Wanted: the lower guide of a telescopic mast. The mast is a steel tube, 100 outside and 92 inside, that slides in a column of 105.3 mm bore. It moves only at set-up, dry, over a few hundred millimetres, and must not scrape the column.

Take the mast's lower end as z = 0, up positive. A loose steel stop ring, 3 mm thick with a 91.6 bore, lies against that end and has to be held there by your part. The mast has two opposite holes at z = 20, countersunk for M5 screws.

A stretch hose with 50 mm cuffs is drawn up through the guide during assembly, and later moves in it. The loaded jib presses the guide sideways against the column with up to 3.3 kN. We build 60 a year.

Acetal slides dry on steel and won't score the column, and at 60 a year it is simply turned from tube.

A rim below the mast does the guiding. At 104.7 it has 0.6 mm of play in the column. Its straight land is 20 mm high, so 3.3 kN gives 3,300 / (104.7 × 20) = 1.6 MPa, which is light for acetal. The rim starts 3 mm below the mast's end, and so shuts the stop ring in.

A spigot of 91.2 reaches 40 mm up into the mast. The two M5 screws go into threads in its 12.6 mm wall at z = 20.

The bore is 66, which passes the 50 mm cuffs. Both its mouths open to 72 over 3 mm of height, so that the hose doesn't catch on an edge. The upper one needs this as much as the lower: the hose runs down into it as the mast is raised, and would rub on a square edge at 66. The rim and the spigot's tip are chamfered to find their way into column and mast.

The model, in CadQuery:

```python
"""Mast shoe."""

import cadquery as cq

COLUMN_D = 114.3
COLUMN_WALL = 4.5
COLUMN_BORE = COLUMN_D - 2 * COLUMN_WALL
MAST_D = 100
MAST_WALL = 4
MAST_BORE = MAST_D - 2 * MAST_WALL
SHOE_H, SHOE_SPIGOT, SHOE_FIT, SHOE_BORE, SHOE_SCREW_Z = 25, 40, MAST_BORE - 0.8, 66, 20  # guide shoe under the mast
GUIDE_FIT = COLUMN_BORE - 0.6
STOP_RING_T = 3


def half_section(*points):
    """Half the section of a round piece, from (diameter, z) pairs."""
    return cq.Workplane("XZ").polyline([(d / 2, z) for d, z in points]).close()


spigot, rim = SHOE_FIT, GUIDE_FIT
shoe = half_section(
    (SHOE_BORE, 3 - SHOE_H),
    (SHOE_BORE + 6, -SHOE_H),
    (rim - 4, -SHOE_H),
    (rim, 2 - SHOE_H),
    (rim, -STOP_RING_T),
    (spigot, -STOP_RING_T),
    (spigot, SHOE_SPIGOT - 1),
    (spigot - 2, SHOE_SPIGOT),
    (SHOE_BORE + 6, SHOE_SPIGOT),
    (SHOE_BORE, SHOE_SPIGOT - 3),
).revolve(360, (0, 0, 0), (0, 1, 0))

screw_holes = (
    cq.Workplane("XZ", origin=(0, 0, SHOE_SCREW_Z))
    .circle(5 / 2)
    .extrude(spigot, both=True)
)

result = shoe.cut(screw_holes)
```
